Please design the plate at the front of a router's carriage. It joins the wheel axles to the upright rail on which the spindle unit moves. Its centre lies level with the middle of the gantry beam, whose face is 1.5 mm behind it; nothing may stand out there.

Seen from the front, from the plate's centre:

- Four fixed M5 axles pass through 40 mm up, at 18 and 51 mm to each side.
- Two adjustable M5 axles belong 40 mm down, at 51 mm to each side. Each sits in an eccentric spacer with a 7.9 mm spigot and 0.6 mm of throw, and turning it must raise or lower the wheel.
- The upright rail is held by four M5 screws from the front, at 20 mm to each side, 24 mm up and 44 mm down. Two 4 mm dowels locate it, both 10 mm to the right, at the same heights. Between this plate and the rail lies a 5 mm aluminium adapter of the same outline, which screws and dowels pass through; two 11 mm holes in it take the heads of the two axles at 18 mm.

The cutter pushes with 50 N in any horizontal direction, 150 mm below centre. Yearly need: 300.

Every feature is a hole through one flat plate, so this is 4 mm S235 steel, cut by laser, then tapped, reamed and powder coated. All holes are plugged for the coating: a coat 0.06 mm thick would take 0.12 mm off their width, and the eccentrics' spigots have only 0.1 mm of play. It measures 122 x 104 mm with 8 mm corners, which leaves metal round the outer axles.

A push away from the beam loads the lower pair of rail screws most: 50 x (150 + 24) / 68 = 128 N, or 64 N each. Threads cut straight into the steel give five turns of M5. That is ample, and no nut stands out toward the beam.

The dowels press into 3.98 mm holes, 68 mm apart, so they and not the screws set the rail upright.

The fixed axles have 5.2 mm holes. The two 8 mm holes for the eccentrics are moved 0.6 mm to the right of their axles. With the throw lying sideways in its middle setting, a turn either way moves the wheel up or down.

The part in CadQuery (millimetres):

```python
"""Carriage front plate."""

import cadquery as cq

SIDES = (-1, 1)
DOWEL_PRESS = 3.98
CELL = 20
SLOT = [(4.6, 0), (3.1, 1.5), (3.1, 1.8), (5.5, 1.8), (5.5, 3.5), (3, 6)]  # half width and depth, from mouth to floor
WHEEL_D = 24
WHEEL_CROWN = 5.3
PRELOAD = 0.05  # the eccentrics, drawn as set, press each tyre this far into its groove; it isn't drawn flattened
WHEEL_RIDE = WHEEL_D / 2 + WHEEL_CROWN / 2 - SLOT[0][0] - PRELOAD  # axle above the profile's face
TRACK = 1.5 * CELL + WHEEL_RIDE  # axle from the middle of a 60 mm profile
THROW = 0.6
SPIGOT_HOLE = 8
AXLE_HOLE = 5.2
BELT_WHEEL = 18  # the wheels that the belt passes under, to each side of the pulley
PLATE_T = 4
CARRIAGE_HALF = 61
CARRIAGE_H = 104
X_WHEEL = 51
X_UPPER = [(u, TRACK) for u in (-X_WHEEL, -BELT_WHEEL, BELT_WHEEL, X_WHEEL)]
X_LOWER = [(s * X_WHEEL, -TRACK) for s in SIDES]
RAIL_ROWS = (24, -44)  # the slide uncovers one row of the Z rail's screws at each end of its stroke
RAIL_SCREWS, RAIL_DOWELS = [(s * CELL, v) for s in SIDES for v in RAIL_ROWS], [(CELL / 2, v) for v in RAIL_ROWS]


def thrown(axles):
    """The holes of eccentrics, which stand at the middle of their throw."""
    return [(u + THROW, v) for u, v in axles]


holes = [(AXLE_HOLE, X_UPPER), (SPIGOT_HOLE, thrown(X_LOWER)), (5, RAIL_SCREWS), (DOWEL_PRESS, RAIL_DOWELS)]

plate = (
    cq.Workplane("XY")
    .box(2 * CARRIAGE_HALF, CARRIAGE_H, PLATE_T, centered=(True, True, False))
    .edges("|Z")
    .fillet(8)
    .faces(">Z")
    .workplane(origin=(0, 0, 0))
)
for d, places in holes:
    plate = plate.pushPoints(places).hole(d)

result = plate
```
